- Turning platform that carries a tilting camera under a robot's dome. Datum: centre of its underside; x along the tilt axis, mm.
- Below: a gear with a 15.95 pilot, 3 high; three M3 screws on a 30 circle, first at 90° from x. Wires rise through the middle.
- Tilt axis 58 up. The camera's cradle fills x -20 to 20 and swings from 10° down to straight up.
- Servo: outer end face at x 45, 20 wide; M2 threads at y ±7, 6 above and 21 below the axis. Peak 0.9 N·m.
- Other side: bearing 3 x 10 x 4, inner face at x -21.
- A shroud, 132 across, stands on top; M3 inserts, 4 across, at x ±59.
- A position magnet, 6 x 3, flush underneath at x 50.
- It turns in a 146 bore. 25 a year.

Servo and bearing must share one axis, so I make platform and both cheeks as one piece, printed in PA12 powder. No joint can shift, and no mould is needed.

The base is a 132 mm disc, 5 mm thick, which gives the shroud its full seat and turns with 7 mm to spare all round. The cheeks are 26 mm wide and not symmetrical, because the servo lies outside the cradle. Its cheek is 3 mm thick at x 45, with two triangular ribs at its foot, just below the servo, to take the torque.

The bearing's cheek starts at x -21, 1 mm from the cradle. It is 6 mm thick, so the 4 mm bearing lies wholly inside. Its 10.05 mm seat goes right through, and the bearing can find its place along the axis before its glue sets. Powder printing holds a hole only to about 0.3 mm, so a seat printed at 10.05 could come out at 9.75 and jam the bearing, or at 10.35 and leave it loose. The model therefore draws the hole at 9.6 mm for the print: it comes out at 9.9 at most, and is then reamed to 10.05.

The middle hole is 16.5 mm, to clear the pilot and pass the wires.

The model, in CadQuery:

```python
"""Camera fork."""

import cadquery as cq

TUB_T = 3
DOME_Z = 26
SHROUD_D = 132
SHROUD_PITCH = 118
PAN_PLATE_Z = -70
PAN_HOUSING_H = 21
HEAD_H = 6
HEAD_PCD = 30
HEAD_PILOT = 16
GEAR_H = 7
HOME_X = 50
MAGNET = (6, 3)
PAN_HOUSING_Z = PAN_PLATE_Z + TUB_T
HEAD_Z = PAN_HOUSING_Z + PAN_HOUSING_H + 1
GEAR_Z = HEAD_Z + HEAD_H
FORK_Z, FORK_T, CHEEK_W = GEAR_Z + GEAR_H, 5, 26
CRADLE_W = 40
HORN_T = 3
SERVO = (22, 20, 34)
SERVO_HOLES = [(y, z) for y in (-7, 7) for z in (6, -21)]
SERVO_BACK = CRADLE_W / 2 + HORN_T + SERVO[0]
TILT_SEAT, REAMING = 10.05, 0.45  # the seat is printed so much undersize, and then reamed
PIVOT_T = 6
CLEAR = {2: 2.4, 3: 3.4, 4: 4.5, 5: 5.5, 6: 6.6, 8: 9}

AXIS_H = DOME_Z - FORK_Z
PIVOT_X = -CRADLE_W / 2 - 1
SHROUD_SCREWS = [(-SHROUD_PITCH / 2, 0), (SHROUD_PITCH / 2, 0)]


def cheek(x, thickness, radius):
    """An upright plate from x onwards, with its top corners rounded."""
    return (
        cq.Workplane("XY", origin=(x, 0, 0))
        .box(thickness, CHEEK_W, AXIS_H + 11, centered=(False, True, False))
        .edges("|X and >Z")
        .fillet(radius)
    )


half = CHEEK_W / 2
part = (
    cq.Workplane("XY")
    .circle(SHROUD_D / 2)
    .circle((HEAD_PILOT + 0.5) / 2)
    .extrude(FORK_T)
)
head_screws = (
    cq.Workplane("XY")
    .polarArray(HEAD_PCD / 2, 90, 360, 3)
    .circle(CLEAR[3] / 2)
    .extrude(FORK_T)
)
shroud_screws = cq.Workplane("XY").pushPoints(SHROUD_SCREWS).circle(4 / 2).extrude(FORK_T)
part = part.cut(head_screws).cut(shroud_screws)

servo_cheek = cheek(SERVO_BACK, 3, 4)
servo_holes = (
    cq.Workplane("YZ", origin=(SERVO_BACK, 0, AXIS_H))
    .pushPoints(SERVO_HOLES)
    .circle(CLEAR[2] / 2)
    .extrude(3)
)
part = part.union(servo_cheek.cut(servo_holes))

pivot_cheek = cheek(PIVOT_X - PIVOT_T, PIVOT_T, 11)
# right through: the bearing finds its place before the glue sets
pivot_seat = (
    cq.Workplane("YZ", origin=(PIVOT_X - PIVOT_T, 0, AXIS_H))
    .circle((TILT_SEAT - REAMING) / 2)
    .extrude(PIVOT_T)
)
part = part.union(pivot_cheek.cut(pivot_seat))

for y in (-half, half - 3):
    gusset = (
        cq.Workplane("XZ", origin=(0, y, 0))
        .polyline([(SERVO_BACK - 18, FORK_T), (SERVO_BACK, FORK_T), (SERVO_BACK, AXIS_H - 27)])
        .close()
        .extrude(-3)
    )
    part = part.union(gusset)

# the magnet stands over the home sensor when the camera looks ahead
magnet = cq.Workplane("XY").center(HOME_X, 0).circle((MAGNET[0] + 0.3) / 2).extrude(MAGNET[1])
part = part.cut(magnet)

result = part
```
